Two round hubs decorate each side of a toy forearm, and a plate must join them visually and hide the bare ear they stand on.

Take the ear's outer face as zero height, positive outward, and the midpoint between the hubs as the origin. Hub centres are at ±13.17 mm. The ear is 11.3 mm in radius round both, with a stem running off one long side. It is 2.9 mm thick at one end and 2.2 at the other. A 5.6 mm boss rises through the plate at each centre, to +2.7 under one hub and +2.3 under the other, and each hub seats on its boss.

The hubs are 25.4 mm across, and their undersides are at +1.2. On the side facing the midpoint each has a locking tab, 4 mm wide and 1.3 mm thick, centred 11.8 mm from its hub's centre. It reaches down to +0.1. The hubs are screwed down and may clamp the plate.

A moving fist passes at −3.2. Loads are only knocks and drops. Four per toy: 240,000 a year.

The plate needs no screw of its own, since the hubs trap it on the ear. That makes it a plain two-part ABS moulding with no side cores.

It is a rounded slot shape, 51.7 × 25.4 mm, as wide as the hubs. The floor is 1.2 mm thick and just fills the gap between ear and hubs. The screws pull the hubs down on the bosses, not on the plate, so a floor moulded 0.1 mm thin leaves it 0.1 mm loose, but it can't come off. A rim hangs 2.9 mm down round the ear to hide its edge. At 2.2 mm it would clear the fist by 1 mm, but leave the last 0.7 mm bare at the thicker end. At 2.9 mm it clears the fist by 0.3 mm, as the ear's thicker end does already. One long side of the rim is left open for the ear's stem.

Two 5.9 mm holes fit over the bosses and locate the plate. Between them is a window of 4.6 × 4.3 mm. The tabs of both hubs drop into it side by side, and its edges stop the hubs from turning on their screws. Left open, the window would bare some of the ear: the hubs stand 0.9 mm apart over its middle and 1.3 mm apart over its long edges, and the ear would show through that slit. So a bar 1.2 mm wide crosses the window's middle, between the tabs, which stand 1.4 mm apart. It clears each tab by 0.1 mm. Beside its ends the hubs leave a crack of 0.05 mm, or up to 0.2 mm on one side if the plate sits off centre by its 0.15 mm of play on the bosses. At the bottom of the slit, that is still too fine to show the ear.

The openings are symmetrical end to end, so the same plate fits both sides of the arm when turned round.

CAD program (CadQuery, mm):

```python
"""Hub plate. A shallow cup over the forearm's ear, open below for its stem. The tabs of both hubs stand in its window, on either side of a bar that hides the ear.
X counts outward from the forearm's middle: the ear's outer face, the brief's zero, lies at X = 24.6. Y runs along the hubs, and the stem leaves toward -Z."""

import math
import cadquery as cq

PIN_DRAFT = 0.8
BOSS_D = 5.6
CUFF_X = 21.8
HUBS = [(-2, 134), (24, 129.8)]
HUB_R = 12.7
HUB_X = 25.8
HUB_EAR_T = 2.8
HUB_PLATE_X = 21.7  # the rim's edge, level with the inside of the ear's thicker end
HUB_RIM = 1.2
HUB_TAB_W = 4
HUB_BAR_W = 1.3  # at the rim's edge; the draft leaves 1.2 in the floor


def drafted(outline, start, end, draft):
    """A loft along X from start to end, widening by the draft; outline(by) gives the sketch grown by that much."""
    by = abs(end - start) * math.tan(math.radians(draft))
    return (
        cq.Workplane("YZ")
        .placeSketch(
            outline(0).moved(cq.Location(cq.Vector(0, 0, start))),
            outline(by).moved(cq.Location(cq.Vector(0, 0, end))),
        )
        .loft(ruled=True)
    )


def rectangle(y, z, width, height):
    """A rectangle about (y, z), ready to grow on all sides."""
    return lambda by: cq.Sketch().push([(y, z)]).rect(width + 2 * by, height + 2 * by)


def hub_outline(radius):
    """Round both hubs, about the middle between them."""
    return lambda by: (
        cq.Sketch()
        .rect(2 * (half + radius + by), 2 * (radius + by))
        .vertices()
        .fillet(radius - 0.2 + by)
    )


(y0, z0), (y1, z1) = HUBS
x0, half = CUFF_X + HUB_EAR_T, math.hypot(y1 - y0, z1 - z0) / 2

plate = drafted(lambda by: cq.Sketch().slot(2 * half, 2 * (HUB_R + by)), HUB_PLATE_X, HUB_X, -PIN_DRAFT)

end, bar = half - HUB_R + 1.8, HUB_BAR_W / 2  # the window, on each side of its bar
for side in (-1, 1):
    boss = drafted(
        lambda by: cq.Sketch().push([(side * half, 0)]).circle(BOSS_D / 2 + 0.12 + by),
        HUB_PLATE_X,
        HUB_X,
        PIN_DRAFT,
    )
    window = drafted(
        rectangle(side * (end + bar) / 2, 0, end - bar, HUB_TAB_W + 0.2),
        HUB_PLATE_X,
        HUB_X,
        PIN_DRAFT,
    )
    plate = plate.cut(boss).cut(window)

# the cup's hollow, and its opening for the stem
for outline in (
    hub_outline(HUB_R - HUB_RIM),
    rectangle(0, -(HUB_R + 1) / 2, 2 * (half + 5), HUB_R + 1),
):
    plate = plate.cut(drafted(outline, x0, HUB_PLATE_X - 0.6, PIN_DRAFT))

result = plate
```
